- Guards one terminal of a small battery cell, so that a tool or tray cannot bridge it to the other terminal.
- The terminal is a soft aluminium strip, 9 mm wide and 0.1 mm thick, with 2 mm corner radii. Datum: the end of the sealant at its root, which is 13.5 mm wide and 0.3 mm thick. The strip runs 15.5 mm out from there.
- The other terminal's near edge is 15 mm away.
- It must go on by hand, stay on through shipping, drying at 70 °C and 15 h at 45 °C, then pull off with gloved fingers and no tool.
- 50,000 a year, for as little money as possible.

The cheapest insulator that needs no catch is a length of flattened tube, so this is LDPE lay-flat tube cut square from the reel. LDPE is soft enough to pinch and still solid at 70 °C.

The grip comes from the bore. With 0.2 mm walls in a section 9.8 x 0.45 mm, the slit is 9.4 mm wide and 0.05 mm high. The strip has 0.2 mm of play at each edge but is twice as thick as the slit is high. Pinching the folds opens the tube to go on; released, it closes on the strip. The sliding force depends on how flat the tube leaves the reel, and LDPE held open at 70 °C loses part of its spring. So it needs testing, both fresh and after the drying and the 15 h at 45 °C.

The sleeve stops against the sealant. At 19 mm long it then covers all 15.5 mm of metal and reaches 3.5 mm past the tip, which leaves an end to pull.

The part in FreeCAD (millimetres):

```python
"""Tab sleeve. Thin lay-flat tube that guards the positive tab against shorts. Pinched at its folds, it gapes to go on; let go, it closes on the tab."""

import FreeCAD as App
import Part
from FreeCAD import Vector

SLEEVE_W, SLEEVE_L = 9.8, 19  # cut square at both ends
SLEEVE_T, SLEEVE_WALL = 0.45, 0.2  # the bore is a slit, wider than the tab and half as high


def slot(width, height):
    """Solid of slot section in the XZ plane, SLEEVE_L long towards +Y."""
    r = height / 2
    x = width / 2 - r
    wire = Part.Wire([
        Part.LineSegment(Vector(-x, 0, r), Vector(x, 0, r)).toShape(),
        Part.Arc(Vector(x, 0, r), Vector(x + r, 0, 0), Vector(x, 0, -r)).toShape(),
        Part.LineSegment(Vector(x, 0, -r), Vector(-x, 0, -r)).toShape(),
        Part.Arc(Vector(-x, 0, -r), Vector(-x - r, 0, 0), Vector(-x, 0, r)).toShape(),
    ])
    return Part.Face(wire).extrude(Vector(0, SLEEVE_L, 0))


sleeve = slot(SLEEVE_W, SLEEVE_T).cut(
    slot(SLEEVE_W - 2 * SLEEVE_WALL, SLEEVE_T - 2 * SLEEVE_WALL))

result = sleeve
Part.show(result)
```
